A removable cover closes the sides and roof of a portable mains heater and carries its lifting handle, whose two M5 screws sit on the centre line 99.5 and 224.5 mm behind the case's front edge, over a stiffening channel 170 x 80 mm. The end panels are 167.6 mm wide and reach 212.8 mm above the bench, with M4 threads 33 and 98 mm up on both sides at 9.5 and 273.5 mm, and in the roof at 53.5 and 273.5 mm; the front one leans back 20 degrees above 101 mm and has lamps 5 mm proud, the rear one stands at 282.5 mm with a fuse holder 10 mm proud, and both fittings need guarding from knocks. Each of the 3,000 covers a year must bear a 290 N pull on the handle, let out most of 32 m³/h of warm air, keep out a 12 mm finger and be earthed.

One 1.2 mm sheet of DC01 steel, folded four times, makes both sides, two bevelled shoulders and the roof. The roof is 104 mm wide between its bends. The handle's channel reaches to 12 mm from each bend, so the pull enters the sheet near its stiff lines and not in the middle of a flat panel.

The sides guard the fittings. They run about 10 mm ahead of the leaning panel beside the lamps, and 15.5 mm past the rear panel, beyond the fuse holder. The roof's rear edge is cut back between two ears.

Four bends add up their errors, so the ten holes for the M4 screws are 5.5 mm; washers cover them. Six louvres in each side, 84 mm long, let the air out. They open downward by 2.8 mm, too little for a finger, and shed what falls on them. Powder coat protects the steel, except at the screw seats, which carry the earth.

CAD program (FreeCAD, mm):

```python
"""Cover."""

import math

import FreeCAD as App
import Part
from FreeCAD import Vector

SIDES = (-1, 1)
CLEAR = {3: 3.4, 4: 4.5, 5: 5.5}  # ISO 273 medium
SHEET, BEND_R = 1.2, 1.2
COLLAR_H = 1.3  # the end panels' drawn collars, tapped M4
LOUVRE_L, LOUVRE_W, LOUVRE_H, LOUVRE_PITCH = 84, 7, 4, 12  # their rounded ends are drawn as mitres
CASE_L, CASE_W, CASE_TOP, FOOT_H = 283, 170, 214, 12
ROOF_W, SHOULDER_Z = 106, 180
COVER_SIDE = [(0, FOOT_H), (CASE_L, FOOT_H), (CASE_L, 91), (298, 148), (298, SHOULDER_Z), (296, CASE_TOP), (34, CASE_TOP), (34, CASE_TOP - SHEET), (19, SHOULDER_Z), (0, 114)]
ROOF_NOTCH_X, ROOF_NOTCH_W = 284, 58  # the roof's rear edge is cut back between two ears, at 45 degrees
SIDE_LOUVRE_X, SIDE_LOUVRE_Z, SIDE_LOUVRES = 222, 92.5, 6
SIDE_SCREW_IN, SIDE_SCREW_Z = 9.5, (33, 98)
COVER_HOLE = 5.5  # takes up the tolerance of four bends, under the washers
SIDE_SCREW_X = (SIDE_SCREW_IN, CASE_L - SIDE_SCREW_IN)
TOP_SCREW_X = (53.5, CASE_L - SIDE_SCREW_IN)
CARRY_X = 162
CARRY_SCREWS = 125
UP = Vector(0, 0, 1)


def column(top, way, count):
    """The places of louvres that open downward."""
    turn = App.Rotation(UP.cross(way), UP, way, "ZYX")
    return [App.Placement(top - UP * (k * LOUVRE_PITCH), turn) for k in range(count)]


# each seat is a point and the way out of the sheet
COVER_SEATS = [[(Vector(x, s * CASE_W / 2, z), Vector(0, s, 0)) for s in SIDES for z in SIDE_SCREW_Z] + [(Vector(top, 0, CASE_TOP), UP)] for x, top in zip(SIDE_SCREW_X, TOP_SCREW_X)]  # front, rear
COVER_LOUVRES = [place for s in SIDES for place in column(Vector(SIDE_LOUVRE_X, s * CASE_W / 2, SIDE_LOUVRE_Z), Vector(0, s, 0), SIDE_LOUVRES)]
CARRY_SEATS = [(Vector(CARRY_X + s * CARRY_SCREWS / 2, 0, CASE_TOP), UP) for s in SIDES]


def polygon(points):
    """A flat face from its corners."""
    return Part.Face(Part.makePolygon(points + points[:1]))


def folded(*corners):
    """The section of a folded sheet; the corners of its outer face run anticlockwise."""
    corners = [Vector(0, y, z) for y, z in corners]
    ways = [(b - a).normalize() for a, b in zip(corners, corners[1:])]
    inward = [Vector(1, 0, 0).cross(way) for way in ways]

    def run(depth):
        """One face of the sheet, from end to end."""
        radius = BEND_R + SHEET - depth
        at = corners[0] + inward[0] * depth
        edges = []
        for i, corner in enumerate(corners[1:-1]):
            setback = (BEND_R + SHEET) * math.tan(ways[i].getAngle(ways[i + 1]) / 2)
            centre = corner - ways[i] * setback + inward[i] * (BEND_R + SHEET)
            start = centre - inward[i] * radius
            middle = centre + (corner - centre).normalize() * radius
            end = centre - inward[i + 1] * radius
            edges.append(Part.LineSegment(at, start).toShape())
            edges.append(Part.Arc(start, middle, end).toShape())
            at = end
        last = corners[-1] + inward[-1] * depth
        edges.append(Part.LineSegment(at, last).toShape())
        return edges

    first_end = Part.makeLine(corners[0] + inward[0] * SHEET, corners[0])
    last_end = Part.makeLine(corners[-1], corners[-1] + inward[-1] * SHEET)
    return Part.Face(Part.Wire(run(0) + [last_end] + run(SHEET)[::-1] + [first_end]))


def hood():
    """A louvre's outside: open at -y, falling to the other three sides."""
    x, y = LOUVRE_L / 2, LOUVRE_W / 2
    slope = polygon([Vector(-x, -y, 0), Vector(-x, y, 0), Vector(-x, -y, LOUVRE_H)]).extrude(Vector(LOUVRE_L, 0, 0))
    ends = polygon([
        Vector(-x, -LOUVRE_W, 0),
        Vector(x, -LOUVRE_W, 0),
        Vector(x - LOUVRE_H, -LOUVRE_W, LOUVRE_H),
        Vector(-x + LOUVRE_H, -LOUVRE_W, LOUVRE_H),
    ]).extrude(Vector(0, 2 * LOUVRE_W, 0))
    return slope.common(ends)


def lance(sheet, form, places):
    """Louvres, pushed out of the sheet."""
    inside = App.Placement(Vector(0, 0, -SHEET), App.Rotation())
    sheet = sheet.fuse([form.transformed(place.toMatrix()) for place in places]).removeSplitter()
    return sheet.cut([form.transformed((place * inside).toMatrix()) for place in places])


def pierce(sheet, seats, d):
    """Holes through one thickness of sheet."""
    depth = SHEET + COLLAR_H
    return sheet.cut([Part.makeCylinder(d / 2, 2 * depth, at - way * depth, way) for at, way in seats])


section = folded((CASE_W / 2, FOOT_H), (CASE_W / 2, SHOULDER_Z), (ROOF_W / 2, CASE_TOP), (-ROOF_W / 2, CASE_TOP), (-CASE_W / 2, SHOULDER_Z), (-CASE_W / 2, FOOT_H))
length = max(x for x, z in COVER_SIDE)
cover = section.extrude(Vector(length, 0, 0))
side = polygon([Vector(x, -CASE_W, z) for x, z in COVER_SIDE])
cover = cover.common(side.extrude(Vector(0, 2 * CASE_W, 0)))

notch_rear = ROOF_NOTCH_W / 2 + length - ROOF_NOTCH_X
notch = polygon([
    Vector(ROOF_NOTCH_X, -ROOF_NOTCH_W / 2, CASE_TOP),
    Vector(length, -notch_rear, CASE_TOP),
    Vector(length, notch_rear, CASE_TOP),
    Vector(ROOF_NOTCH_X, ROOF_NOTCH_W / 2, CASE_TOP),
])
cover = cover.cut(notch.extrude(Vector(0, 0, -SHEET)))

cover = lance(cover, hood(), COVER_LOUVRES)
cover = pierce(cover, COVER_SEATS[0] + COVER_SEATS[1], COVER_HOLE)
cover = pierce(cover, CARRY_SEATS, CLEAR[5])

result = cover
Part.show(result)
```
